Upper half of a folding drone's frame, 36 mm above its lower plate; 100 a year, outdoors. Datum: centre, nose at −y, mm; everything is symmetrical in x.

- M3 posts under the plate: (80, −136), (0, −189), (0, 186), (29.5 and 47.5, ±15.6), (25.5, −115 and −80), (45, 65 and 100); M3 deck posts above it (21, −55 and 105).
- M4 posts: (72, −199), (61, 189). M4 arm pivots: (100, −178), (64, 162).
- 7 mm lock-bolt heads pass through the plate. Front: 40 from its pivot, arm 57.5° forward of x, folding 143° outward. Rear: 64 from its pivot, 54° aft, folding 144° outward. Side: (74, 3.5), both sides, pulling straight out. The plate stops each arm when open, and the rear arms when folded too.
- Folded motor pods, 53 wide and 72 long, pass through it at (64, −92) and (118, 45).
- Wires pass up near the centre line.

Each folding arm lifts 46 N, 367 from centre in y.

The plate must tie many posts together yet leave the folded motors free, so it is a spine with wide forks and a waist. The waist is 62 mm wide, which leaves 6.5 mm beside each rear pod.

Two front arms lift 92 N. At y = −44 that is 30 N m, or about 790 N along the plate across the frame's depth. The section left beside the windows is 38 × 1.5 mm, so it sees 14 MPa. Local bending at the pivots will be higher and needs a test. I choose 7075-T6, 1.5 mm thick, for its strength at low mass.

All features go straight through, so one laser cut makes the part, without tooling. The lock slots are 7.4 mm wide for the 7 mm heads and open at the plate's edge, so the bolts can swing or slide out. Their closed ends stop the open arms, and the rear arms when folded too. Round-cornered windows save mass and let the wires up.

CAD program (build123d, mm):

```python
"""Top plate."""

import math
from collections import namedtuple
from build123d import *

M3_CLEAR, M4_CLEAR = 3.4, 4.5
BOND = 0.1  # play between a side boom and each of its guides
TOP_T = 1.5
WEB_SPAN = 35
WEB_T = 6
WINDOW_R = 3
NOSE_EDGE = [(40, -195, 200), (134, -228, 4), (152, -196, 2)]
TOP_WING = [(105, -159, 40), (81, -127, 15), (31, -127, 3), (31, -40, 4), (72, -36, 5), (72, 78, 120)]
TAIL_EDGE = [(101, 156, 120), (132, 202, 4), (108, 230, 5), (62, 194, 70)]
FORK_SLOT = [(28, -175, 4), (89, -175, 3), (76, -153, 4), (28, -153, 4)]
TOP_WINDOWS = [(41, -141, 20, 14), (10, -180, 10, 9), (10, -143, 10, 12), (10, -115, 10, 18), (10, -82, 10, 34), (10, -40, 12, 16), (0, -8, 16, 28),
               (48, -28, 26, 7), (48, 27, 26, 7), (10, 46, 12, 50), (42, 47, 20, 22), (29, 70, 14, 16), (62, 66, 10, 20), (32, 89, 14, 12), (55, 88, 9, 11),
               (9.5, 102, 11, 48), (36, 117, 16, 16), (57, 117, 14, 14), (11, 143, 14, 20), (41, 142, 30, 22), (11, 163, 14, 10), (37, 163, 22, 9), (11, 177, 13, 10),
               (37, 178, 24, 12)]
DECK_POSTS = [(21, -55), (21, 105)]
BOOM_W = 25
Arm = namedtuple("Arm", "name x y heading length lock key fold grommet")
FRONT = Arm("front", 100, -178, -57.5, 224, 40, 0, 143, 62)  # folded, the front pods span 288
SIDE = Arm("side", 42, 0, 0, 398, 32, 3.5, 0, 62)  # both side locks lie aft of the middle, so that neither boom enters the other's bay
REAR = Arm("rear", 64, 162, 54, 254, 64, 0, -144, 46)  # folded, its grommets lie in the waist, clear of both plates
GUIDE_X, GUIDE_SPAN = 38.5, 18  # shorter webs are the walls of a side boom's bay
HEAD_CLEAR = 7.4
SLOT_FLARE = 2
NOTCH_D = 8.3


def polar(x, y, radius, angle):
    return x + radius * math.cos(math.radians(angle)), y + radius * math.sin(math.radians(angle))


def both_sides(points):
    """Points of the right half, and their images in the left."""
    return [(side * x, *rest) for x, *rest in points for side in ((1, -1) if x else (1,))]


def whole(half):
    """A closed outline from its right half."""
    return half + [(-x, y, r) for x, y, r in reversed(half)]


def placed(x, y, turn, points):
    """Points (along, across) of a thing that stands at x, y and is turned."""
    return [polar(*polar(x, y, u, turn), v, turn + 90) for u, v in points]


def along(arm, distance, across=0, turned=0):
    """A point of a right arm in plan."""
    return placed(arm.x, arm.y, arm.heading + turned, [(distance, across)])[0]


def lock_at(arm, turned=0):
    return along(arm, arm.lock, arm.key, turned)


STANDOFFS = both_sides([(80, -136), (0, -189), (0, 186)])
FORK_POSTS = both_sides([(72, -199), (61, 189)])
WEBS = both_sides([(25.5, -97.5), (45, 82.5)])
GUIDES = both_sides([(GUIDE_X, way * ((BOOM_W + WEB_T) / 2 + BOND)) for way in (1, -1)])
FRAME_SCREWS = [*STANDOFFS, *((x + way * GUIDE_SPAN / 2, y) for x, y in GUIDES for way in (1, -1)),
                *((x, y + way * WEB_SPAN / 2) for x, y in WEBS for way in (1, -1))]
PIVOTS = both_sides([along(FRONT, 0), along(REAR, 0)])


def rounded(corners):
    """A face through corners (x, y, radius)."""
    with BuildSketch(mode=Mode.PRIVATE) as face:
        with BuildLine():
            Polyline([corner[:2] for corner in corners], close=True)
        make_face()
        for x, y, radius in corners:
            if radius:
                fillet(face.vertices().sort_by_distance((x, y, 0))[0], radius)
    return face.sketch if face.face().normal_at().Z > 0 else Sketch([-face.face()])


def windows(half):
    """Round-cornered windows (x, y, width, length) on both sides."""
    with BuildSketch(mode=Mode.PRIVATE) as face:
        for x, y, width, length in both_sides(half):
            with Locations((x, y)):
                RectangleRounded(width, length, WINDOW_R)
    return face.sketch


def lock_slots(lower):
    """The open slots that the right lock bolts run in: their heads in the top plate; their shanks in the lower, with a seat for each thumb nut's lip."""
    arcs = [(FRONT, 0, 70), (REAR, 0, -50), (REAR, REAR.fold, 35), *([(FRONT, FRONT.fold, -30)] if lower else [])]
    (x, y), width = lock_at(SIDE), M4_CLEAR if lower else HEAD_CLEAR
    with BuildSketch(mode=Mode.PRIVATE) as face:
        for arm, start, sweep in arcs:
            SlotArc(Edge.make_three_point_arc(*(lock_at(arm, start + sweep * k / 2) for k in range(3))), width)
        SlotCenterPoint((x + 20, y), (x, y), width)
        if lower:
            with Locations(*(lock_at(arm, start) for arm, start, _ in arcs), (x, y)):
                Circle(NOTCH_D / 2)
            with Locations((x + 10, y)):
                Trapezoid(width + 2 * SLOT_FLARE, 6, 90 - math.degrees(math.atan(SLOT_FLARE / 6)), rotation=90)
    return face.sketch


def frame_outline(wing, cutouts, lower):
    with BuildSketch(mode=Mode.PRIVATE) as face:
        add(rounded(whole(NOSE_EDGE + wing + TAIL_EDGE)))
        add(windows(cutouts), mode=Mode.SUBTRACT)
        for cut in (rounded(FORK_SLOT), lock_slots(lower)):
            add(cut, mode=Mode.SUBTRACT)
            mirror(cut, about=Plane.YZ, mode=Mode.SUBTRACT)
    return face.sketch


with BuildPart() as plate:
    extrude(frame_outline(TOP_WING, TOP_WINDOWS, lower=False), TOP_T, dir=(0, 0, 1))
    with Locations(*FRAME_SCREWS, *both_sides(DECK_POSTS)):
        Hole(M3_CLEAR / 2)
    with Locations(*PIVOTS, *FORK_POSTS):
        Hole(M4_CLEAR / 2)

result = plate.part
```
